Water leaves a 200 bar valve through this fitting, which also keeps a plastic check-valve cage in place. Depths run inward from the body's port face.

- Body: recess 22.2 mm across and 3.4 mm deep, then M20 x 1.5 thread to 14.5 mm.
- O-ring in the recess: 17.86 x 2.62 mm.
- Cage: 13.8 mm across where it enters the fitting. Its end must be stopped at a depth of 6 mm.
- Hose: G3/8 swivel nut (ISO 228, pitch 1.337 mm) with a 60° cone.
- Flow: up to 41 l/min at up to 75 °C.
- Proof pressure of 300 bar acts on the full recess, 11.6 kN.
- It must tighten with a spanner, metal to metal on the port face.

We need 20,000 a year.

Both ends are round and coaxial with a spanner grip between them, so I turn the fitting from 25 mm hexagon bar in C360 brass. The head is 10 mm thick.

On the body side, a 17.9 mm neck leaves 2.15 mm for the 2.62 mm O-ring, a squeeze of 18%. The neck also gives the M20 thread its run-out. The shank ends at 12 mm, short of the end of the body's thread, so the head seats first. A cup 14.2 mm wide and 6 mm deep takes the cage and stops it at the required depth, with a lead-in at its mouth.

The hose side is a 25 mm spigot with a G3/8 thread, a 14.8 mm relief behind it and a 60° cone opening to 14 mm. The 8 mm bore has 50 mm² and carries 41 l/min at 13.6 m/s.

The part in CadQuery (millimetres):

```python
"""Nipple. z = 0 is the body's port face and z points out of the body, so the brief's depths are negative here."""

from math import cos, radians, tan
import cadquery as cq

LEAD = 0.4  # lead-in at the cup's mouth, for the cage
TAN30 = tan(radians(30))
G38_D, G38_PITCH = 16.66, 1.337  # ISO 228 G3/8
M20_D, M20_PITCH = 20, 1.5
START = 0.7  # a thread's chamfer, in pitches
AF, HEAD, SHANK, NECK_D, RECESS = 25, 10, 12, 17.9, 3.4
SPIGOT_L, SPIGOT_RELIEF_D, SPIGOT_RELIEF = 25, 14.8, 2.5
SPIGOT_CONE_D = 14  # 60 degree seat for a G3/8 hose swivel, ISO 8434-6
NIPPLE_BORE_D, NIPPLE_CUP_D, NIPPLE_CUP = 8, 14.2, 6


def turned(outline):
    """Revolves an outline of (radius, height), closed along the axis, about z."""
    points = [(0, outline[0][1]), *outline, (0, outline[-1][1])]
    return cq.Workplane("XZ").polyline(points).close().revolve(360, (0, 0, 0), (0, 1, 0))


def bore(d, depth, z, direction, lead):
    """A flat-bottomed hole from z, up (1) or down (-1), with a 30 degree lead-in where it starts."""
    return turned([(d / 2 + lead, z), (d / 2, z + direction * lead / TAN30), (d / 2, z + direction * depth)])


def hexagon_envelope(af, height):
    """The 30 degree chamfers of a hexagon; the one on the bearing side only takes the corners off."""
    bearing, top, corner = 0.53 * af, 0.47 * af, 0.6 * af
    return [(bearing, 0), (corner, (corner - bearing) * TAN30), (corner, height - (corner - top) * TAN30), (top, height)]


def hexagon(af, height):
    prism = cq.Workplane("XY").polygon(6, af / cos(radians(30))).extrude(height)
    return prism.intersect(turned(hexagon_envelope(af, height)))


def shank_outline():
    """From the thread's tip to the head, with the neck."""
    r, c, neck = M20_D / 2, START * M20_PITCH, NECK_D / 2
    return [(r - c, -SHANK), (r, c - SHANK), (r, -RECESS), (neck, -RECESS), (neck, 0)]


end, c = HEAD + SPIGOT_L, START * G38_PITCH
relief_end = HEAD + SPIGOT_RELIEF

# spigot: ISO 228 G3/8 male
spigot = turned([
    (SPIGOT_RELIEF_D / 2, HEAD),
    (SPIGOT_RELIEF_D / 2, relief_end),
    (G38_D / 2, relief_end),
    (G38_D / 2, end - c),
    (G38_D / 2 - c, end),
])

result = (
    hexagon(AF, HEAD)
    .union(turned(shank_outline()))
    .union(spigot)
    .cut(bore(NIPPLE_BORE_D, end + SHANK, end, -1, (SPIGOT_CONE_D - NIPPLE_BORE_D) / 2))
    .cut(bore(NIPPLE_CUP_D, NIPPLE_CUP, -SHANK, 1, LEAD))
)
```
